Clockwise turning of a valve's handwheel must push the stem down. The wheel turns a bronze nut that cannot rise, and this part is the screw that runs in it.

Datum is the stem's top face, on which the screw stands. The stem is 48 mm across, with a socket 34 mm wide and 48 deep, and a 16 mm cross pin 21 mm below the face. The nut is cut Tr46x8 left-hand over 80 mm of length. It covers 152 to 232 mm on the screw when the valve is shut, and 48 to 128 when it is open.

Expect 77 kN in thrust or pull, with 354 Nm. The valve must hold any setting by itself. The screw stands outside the valve, in plant-room air, greased. The lathe takes work up to 300 mm long. Yearly need: 300.

The length limit decides the layout. A 256 mm thread plus a 42 mm spigot makes 298 mm, just inside the lathe. It covers the nut at both ends of travel, with 24 mm to spare above it when shut.

I turn it from 13Cr stainless bar, harden it to 30 HRC and grind the spigot. The thread runs out at both ends, so no run-out groove is needed. Its lead angle is atan(8 / 42π) = 3.5°, less than the friction angle even when greased, so the load cannot drive it back.

Thrust goes through the shoulder. The 37 mm core then sees 77,000 / 1,075 = 72 MPa. In pull the pin takes over, and the spigot at its cross hole is the weakest section of the screw: 383 mm², or about 200 MPa.

The spigot is plain and 0.03 mm smaller than its socket, so that it can be turned until the pin holes meet. A relief at its root clears the grinding wheel.

The model, in CadQuery:

```python
"""Stem screw."""

from math import radians, tan
import cadquery as cq

RELIEF = 4
SCREW_D, LEAD, SCREW_L, FLANK, BACKLASH = 46, 8, 256, 15, 0.15  # Tr46x8 LH, ISO 2904
SCREW_PITCH_D, SCREW_ROOT_D = SCREW_D - LEAD / 2, SCREW_D - LEAD - 1
SOCKET_D = 34
TANG_L = 42
TANG_D = SOCKET_D - 0.03
PIN_D = 16
PIN_AT = 21
PIN_HOLE = PIN_D - 0.01  # a press fit for the m6 pin


def groove_width(d, root_d):
    """Width of the trapezoidal groove at diameter d."""
    return LEAD / 2 + BACKLASH + tan(radians(FLANK)) * (abs(d - root_d) - abs(SCREW_PITCH_D - root_d))


def grooves(root_d, mouth_d, start, turns):
    """Single turns of the left-hand trapezoidal groove."""
    half = [(d / 2, groove_width(d, root_d) / 2) for d in (root_d, mouth_d)]
    helix = cq.Wire.makeHelix(LEAD, LEAD, SCREW_PITCH_D / 2, lefthand=True)
    turn = (
        cq.Workplane("XZ")
        .polyline(half + [(r, -w) for r, w in half[::-1]])
        .close()
        .sweep(helix, isFrenet=True)
    )
    return [turn.translate((0, 0, start + k * LEAD)) for k in range(turns)]


def tang():
    """Corners of the tang that goes into the stem, with a relief for the grinding wheel at its root."""
    r, root = TANG_D / 2, SOCKET_D / 2 - 0.5
    return [(root, 0), (root, -RELIEF), (r, -RELIEF), (r, 1.5 - TANG_L), (r - 1.5, -TANG_L), (0, -TANG_L)]


def stem_screw_blank():
    return (
        cq.Workplane("XZ")
        .polyline(tang()[::-1] + [(SCREW_D / 2, 0), (SCREW_D / 2, SCREW_L), (0, SCREW_L)])
        .close()
        .revolve(360, (0, 0, 0), (0, 1, 0))
        .faces(">Z")
        .edges()
        .chamfer(2)
    )


screw = stem_screw_blank()
for turn in grooves(SCREW_ROOT_D, SCREW_D + 1, -LEAD, SCREW_L // LEAD + 3):
    screw = screw.cut(turn)

pin_hole = cq.Workplane("YZ", origin=(0, 0, -PIN_AT)).circle(PIN_HOLE / 2).extrude(SOCKET_D, both=True)

result = screw.cut(pin_hole)
```
